A helicopter's landing skid is a thin round tube, screwed to the outer side of its legs. On the tube's outer side each screw needs a flat seat, and this part gives it.

Measured from the tube's axis:
- The tube is 20 mm outside with a 1.5 mm wall, in aluminium.
- An M6 screw crosses it at right angles, inside a steel sleeve 8 mm thick that takes the clamping force. The sleeve's outer end lies 13 mm out.
- The screw's head is 10.5 mm across.
- A hard landing puts up to 585 N on one leg, across the screw.
- Mud, grit and wet grass; nothing should catch on the outside.
- Eight to a craft, so 480 a year.

A screw head on a round tube touches along a line and dents it. The saddle therefore has a 20 mm bore on one side and a flat on the other. The flat is 13 mm from the tube's axis, level with the sleeve's end: the head clamps the sleeve and at the same time keeps the saddle in place. It leaves 3 mm of metal over the tube.

The flat is about 11 mm wide, just enough for the head, and the flanks slope away from it so that grass slides off. The piece is 24 mm long, which spreads a landing's side load along the thin tube. Its lips reach to 2 mm above the axis; they run out to less than 1 mm and need care in handling.

It is milled from 6061 in two set-ups. Tumbling takes off the burrs, and anodising stands up to mud. An 8.2 mm hole lets the sleeve through, which also stops the saddle from rolling round the tube.

CAD program (build123d, mm):

```python
"""Skid saddle."""

from functools import cache
from build123d import *

def rounded(points, radius):
    """A polygon with its corners rounded; a third number is that corner's own radius."""
    with BuildSketch() as sketch:
        Polygon(*[p[:2] for p in points], align=None)
        for p in points:
            if size := p[2] if len(p) > 2 else radius:
                fillet(sketch.vertices().sort_by_distance((*p[:2], 0))[0], size)
    face = sketch.sketch.face()
    return face if face.normal_at().Z > 0 else -face


def disc(d, u=0, v=0):
    return Face(Wire.make_circle(d / 2, Plane((u, v, 0))))


X, Y, Z = Vector(1, 0, 0), Vector(0, 1, 0), Vector(0, 0, 1)
ACROSS = {"x": (X, lambda at: Plane.YZ.offset(at)), "y": (Y, lambda at: Plane.XZ.offset(-at)), "z": (Z, lambda at: Plane.XY.offset(at))}


def pad(axis, start, end, *outlines, mode=Mode.ADD):
    """Extrudes the outlines into the piece that is being built."""
    way, plane = ACROSS[axis]
    extrude([plane(min(start, end)) * outline for outline in outlines], amount=abs(end - start), dir=way, mode=mode)


def pocket(axis, start, end, *outlines):
    pad(axis, start, end, *outlines, mode=Mode.SUBTRACT)


def holes(axis, start, end, d, *points):
    pocket(axis, start, end, *[disc(d, *p) for p in points or [(0, 0)]])


SKID_D = 20
SKID_SLEEVE = (6.2, 8, 24)
SADDLE_HIGH = 13


@cache
def make_skid_saddle():
    with BuildPart() as saddle:
        pad("x", -12, 12, rounded([(-10.5, 2), (10.5, 2), (10.5, 8), (6, SADDLE_HIGH), (-6, SADDLE_HIGH), (-10.5, 8)], 1))
        holes("x", -12, 12, SKID_D)
        holes("z", 0, SADDLE_HIGH, SKID_SLEEVE[1] + 0.2)
    return saddle.part


result = make_skid_saddle()
```
